- Purpose: closes a gripper's gear head and carries the upper ends of its shafts.
- Datum: the face that rests on the housing rim, up positive. The rim is a triangle of 34 mm corner radius offset by 29.5 mm.
- Three spindles at radius 34, at 0, 120 and 240°. Bearings 24 × 6 mm, underside at −10.5 mm, pressed in from below. Above each, a 25 mm neck reaches down to −2.5 mm, and a 32 mm hub's underside turns at +3 mm.
- Central pinion: bearing 15 × 5 mm, underside at −10.5 mm.
- Housing posts at −10.5 mm: M5 at radius 36, at 60, 180 and 300°; 3 mm guide pins at radius 41.5, at 60 and 180°.
- Stops: a 4 mm pin, 21.5 mm from each spindle, 2° clockwise of outward, taking about 170 N.
- Bearing load: 356 N, briefly 1.1 kN.
- Dust gaps below 1 mm. Yearly need: 300.

Four shafts must keep their 34 mm centres for the gears to mesh. I therefore put all four bearing seats in one piece and cut them, with the pin holes, in one set-up. It is milled from 6061 plate and anodised.

Between the bearings the cover only keeps dust out, so the plate is 2.5 mm thick there. Bosses hang 10.5 mm down where there is load. Those round the finger bearings are 30 mm across, leaving 3 mm of wall for the press fit. Each grows an 8 mm wide ear that holds the stop pin over 9 mm. The pinion's boss is 19 mm, and the plate stays closed above it.

A 1.5 mm lip backs each finger bearing. Above it a 26 mm opening leaves 0.5 mm round the neck, and the hub turns 0.5 mm above the plate. These two gaps in series stay below the 1 mm limit and keep coarse dirt out without a rubbing seal. Fine dust can still drift through them to the bearing. The M5 heads sink 7 mm, below the surface. Inside corners between bosses and ears are R4.5.

CAD program (CadQuery, mm):

```python
"""Head cover."""

import cadquery as cq
from math import asin, cos, degrees, radians, sin

EDGE = 0.3  # broken edges and small lead-ins
LEAD_IN = 0.5  # at bearing seats and spigots
PRESS_FIT, SEAT_FIT = 0.03, 0.02  # come off the holes that dowels and bearings are pressed into
FLOAT_PLAY = 0.02
REAM_STOCK, REAM_SHORT = 0.2, 0.6  # of a reamed hole's pilot, across and in depth
SMALL_POCKET_R = 4.5  # inside corners of milled pockets
CLEAR = {2: 2.4, 2.5: 2.9, 3: 3.4, 4: 4.5, 5: 5.5, 6: 6.6, 8: 8.4}
DOWEL_D = 3
PIVOT_R, CORNER_R, FINGER_ANGLES = 34, 29.5, (0, 120, 240)
COVER_T = 2.5
COVER_CHAMFER = 0.8
POST_R, POST_ANGLES = 36, (60, 180, 300)  # M5 cover screws
POST_DOWEL_R = 41.5
GUIDE_IN = 4
COVER_BORE_D, COVER_BORE_H = 10, 7  # counterbores, depth
COVER_BOSS_D, COVER_BOSS_H, COVER_PAD_D, COVER_PAD_R = 30, 10.5, 15, 36.75
COVER_LIP_T, SEAT_LIP_D, HUB_OPENING, PINION_BOSS_D = 1.5, 20, 26, 19
FINGER_BEARING = (12, 15.8, 24, 6)  # 6901: bore, inner ring, outside, width
STOP_D = 4
STOP_IN = 9
STOP_R = 21.5
STOP_EAR_W = 8
BUFFER_D, OVERRUN = 9, 0.4  # the polyurethane sleeve on the stop pin, and the degrees from the end of the finger's swing to it
GEAR_TEETH = 53
SECTOR, KEY_ANGLE = (11, 14), 90  # teeth before and after the one over the keyway, and the keyway's angle from the arm
SWING = 157
MOTOR_BEARING = (6, 8.9, 15, 5)
MOTOR_LIP_D = 11
_, _, SEAT_D, SEAT_W = FINGER_BEARING
GEAR_STEP = 360 / GEAR_TEETH
SECTOR_END = (SECTOR[1] + 0.5) * GEAR_STEP
BUFFER_SPAN = degrees(asin(BUFFER_D / 2 / STOP_R))
STOP_ANGLE = KEY_ANGLE + SECTOR_END + SWING + OVERRUN + BUFFER_SPAN - 360
_, _, MOTOR_SEAT_D, MOTOR_SEAT_W = MOTOR_BEARING
CENTRE = [(0, 0)]


def around(radius, *angles):
    return [(radius * cos(radians(a)), radius * sin(radians(a))) for a in angles]


PIVOTS = around(PIVOT_R, *FINGER_ANGLES)
POSTS = around(POST_R, *POST_ANGLES)
COVER_DOWELS = around(POST_DOWEL_R, *POST_ANGLES[:2])
STOPS = [(x + dx, y + dy) for (x, y), (dx, dy) in zip(PIVOTS, around(STOP_R, *[a + STOP_ANGLE for a in FINGER_ANGLES]))]


def drill(spots, d, start, end):
    """Upright holes from one height to another."""
    return cq.Workplane("XY", origin=(0, 0, start)).pushPoints(spots).circle(d / 2).extrude(end - start)


def ream(spots, d, start, end):
    """Blind reamed holes; the drill goes a little deeper than the reamer."""
    pilot = drill(spots, round(d - REAM_STOCK, 1), start, end + REAM_SHORT)
    return drill(spots, d, start, end).union(pilot)


def lead_in(spots, d, z, size=EDGE):
    """Chamfers the mouths of holes that run up from z."""
    cone = cq.Solid.makeCone(d / 2 + size, d / 2, size)
    return cq.Workplane("XY", origin=(0, 0, z)).pushPoints(spots).eachpoint(lambda loc: cone.moved(loc), True)


def cover_bosses():
    """Three bearing bosses, each with the ear for its stop pin; the pinion's boss; three screw pads."""
    ear = (
        cq.Workplane("XY")
        .center(STOP_R / 2, 0)
        .slot2D(STOP_R + STOP_EAR_W, STOP_EAR_W)
        .extrude(-COVER_BOSS_H)
    )
    boss = (
        cq.Workplane("XY")
        .circle(COVER_BOSS_D / 2)
        .extrude(-COVER_BOSS_H)
        .union(ear)
        .edges("|Z")
        .edges("<X")
        .fillet(SMALL_POCKET_R)
    )
    bosses = cq.Workplane("XY").circle(PINION_BOSS_D / 2).extrude(-COVER_BOSS_H)
    for (x, y), angle in zip(PIVOTS, FINGER_ANGLES):
        bosses = bosses.union(boss.rotate((0, 0, 0), (0, 0, 1), angle + STOP_ANGLE).translate((x, y, 0)))
    pads = (
        cq.Workplane("XY")
        .pushPoints(around(COVER_PAD_R, *POST_ANGLES))
        .circle(COVER_PAD_D / 2)
        .extrude(-COVER_BOSS_H)
    )
    return bosses.union(pads)


cover = (
    cq.Workplane("XY")
    .polygon(3, 2 * PIVOT_R)
    .offset2D(CORNER_R)
    .extrude(COVER_T)
    .faces(">Z")
    .edges()
    .chamfer(COVER_CHAMFER)
    .union(cover_bosses())
    .cut(drill(PIVOTS, SEAT_D - SEAT_FIT, -COVER_BOSS_H, SEAT_W - COVER_BOSS_H))
    .cut(lead_in(PIVOTS, SEAT_D, -COVER_BOSS_H, LEAD_IN))
    .cut(drill(PIVOTS, SEAT_LIP_D, -COVER_BOSS_H, COVER_T))
    .cut(drill(PIVOTS, HUB_OPENING, COVER_T, SEAT_W + COVER_LIP_T - COVER_BOSS_H))
    .cut(drill(POSTS, CLEAR[5], COVER_T, -COVER_BOSS_H))
    .cut(drill(POSTS, COVER_BORE_D, COVER_T, COVER_T - COVER_BORE_H))
    .cut(ream(COVER_DOWELS, DOWEL_D - PRESS_FIT, -COVER_BOSS_H, GUIDE_IN - COVER_BOSS_H))
    .cut(ream(STOPS, STOP_D - PRESS_FIT, -COVER_BOSS_H, STOP_IN - COVER_BOSS_H))
    .cut(drill(CENTRE, MOTOR_SEAT_D + FLOAT_PLAY, -COVER_BOSS_H, MOTOR_SEAT_W - COVER_BOSS_H))
    .cut(lead_in(CENTRE, MOTOR_SEAT_D, -COVER_BOSS_H))
    .cut(drill(CENTRE, MOTOR_LIP_D, -COVER_BOSS_H, 0))
)

result = cover
```
